The battery of a small quadcopter slides into a bay and must not rattle there. One design of cushion is to serve in two places.

1. The cell is 32 mm long, 20 mm wide and 7 mm thick, and varies by 0.5 mm either way in length and thickness.
2. Ahead of the cell's 20 x 7 mm end face there is a gap of 2.2 mm to the bay's front wall.
3. Above it, a roof strip 20.5 mm wide and 7 mm long leaves 2.2 mm at its middle. It slopes by 8 degrees, so that the cell slides in under it.
4. The cushion stays in the bay when the cell is changed.
5. 120,000 are needed a year, two for each craft.

With the cell's tolerance, the 2.2 mm gap runs from 1.7 to 2.7 mm. Foam 3 mm thick is squeezed by 10 to 43 % over that range, so it still presses on the shortest cell and doesn't go solid on the longest. Under the sloping roof the squeeze differs from edge to edge, and a thin cell may touch only part of the pad.

The outline is 12 x 6 mm. The 6 mm fits both the 7 mm roof strip and the 7 mm end face, so one pad does for both places. Corners of 1 mm radius leave no sharp point to lift as the cell slides past.

It is a flat shape, so I have it die cut from self-adhesive foam strip. The adhesive keeps it in the bay.

The model, in CadQuery:

```python
"""Foam pad."""

import cadquery as cq

PAD_W = 12
PAD_L = 6
PAD_R = 1
PAD_T = 3

result = (
    cq.Workplane("XY")
    .rect(PAD_W, PAD_L)
    .extrude(PAD_T)
    .edges("|Z")
    .fillet(PAD_R)
)
```
